A cast cable duct on the shoulder of a painting robot has a removable cover, and the joint between them must keep in purge air at up to 0.04 MPa and keep out solvent. Take the centre of the duct's large end as datum and measure along the line to its small end: the outline is two circles, radius 66 at 0 and radius 30 at 157.4 mm, joined by their tangents, with a wall 6 mm wide. M5 screws stand on the line at -62 and 184 mm, and on both sides of it at 12 along and 61 across and at 128 along and 33.5 across, each in a boss of 7.5 mm radius outside the wall and 8.5 mm inside it; production is 400 robots a year.

The wall is narrow and the screws sit almost on its middle, about 4 mm in from the outline. That decides the shape.

A band from 0.5 to 7 mm inside the outline covers the wall and reaches 1 mm past it. A 5.5 mm screw hole would cut nearly through this band. I add an ear of 6.8 mm radius at each of the six screws, which keeps 4 mm of rubber round every hole. The ears stay 0.7 mm inside the castings' own bosses, so nothing shows.

The material is fluororubber, for the solvent. It stands hydrocarbons such as xylene, but ketones and esters such as acetone and butyl acetate swell it. Only its thin edge is open to them; where the thinner contains them, that edge must be looked at in each service and a swollen gasket renewed. It is 1 mm sheet cut to shape, and the cover's screws squeeze it by a fifth. A round cord would need a groove, and a 6 mm wall with screws through it has no room for one.

The part in FreeCAD (millimetres):

```python
"""Shoulder duct gasket, flat on z = 0. The centre of the duct's large end is at (200, 290), not at the origin; that of its small end is at (58, 222)."""

import math
import FreeCAD as App
import Part
from FreeCAD import Vector

J2_AT = (200, 290)
GASKET = 1
CLEAR = {2.5: 2.9, 3: 3.4, 4: 4.5, 5: 5.5, 6: 6.6, 8: 9, 10: 11, 16: 18}
EAR = 7.5
O = (0, 0)


def polar(radius, angle, about=O):
    return about[0] + radius * math.cos(math.radians(angle)), about[1] + radius * math.sin(math.radians(angle))


def along(start, end, spots):
    """Places given along and across the line from start to end, on both sides of it."""
    angle = math.degrees(math.atan2(end[1] - start[1], end[0] - start[0]))
    return [polar(across, angle + turn, polar(run, angle, start)) for run, across in spots for turn in ((90, -90) if across else (0,))]


def outline(shape, inset=0):
    """An outline is a list of circles (u, v, radius), anticlockwise, joined by their tangents.
    This gives its face, set in by inset."""
    angles = [math.degrees(math.atan2(b[1] - a[1], b[0] - a[0]) - math.acos((a[2] - b[2]) / math.dist(a[:2], b[:2]))) for a, b in zip(shape, shape[1:] + shape[:1])]
    arcs = []
    for (u, v, r), before, after in zip(shape, angles[-1:] + angles, angles):
        sweep = (after - before) % 360
        arcs.append([Vector(*polar(r - inset, before + sweep * share, (u, v)), 0) for share in (0, 0.5, 1)])
    edges = []
    for arc, then in zip(arcs, arcs[1:] + arcs[:1]):
        edges += [Part.Arc(*arc).toShape(), Part.makeLine(arc[2], then[0])]
    return Part.Face(Part.Wire(edges))


DUCT_WALL = 6
shape = [(*J2_AT, 66), (58, 222, 30)]
ears = [(-62, 0), (12, 61), (128, 33.5), (184, 0)]  # along and across
screws = along(shape[0], shape[1], ears)
m = 5
width = DUCT_WALL + 1
inset = 0.5
ear = EAR - 0.7

up = Vector(0, 0, GASKET)
seal = outline(shape, inset).extrude(up).cut(outline(shape, width).extrude(up))
seal = seal.multiFuse([Part.makeCylinder(ear, GASKET, Vector(x, y, 0)) for x, y in screws]).removeSplitter()
seal = seal.cut([Part.makeCylinder(CLEAR[m] / 2, GASKET, Vector(x, y, 0)) for x, y in screws])

result = seal
Part.show(result)
```
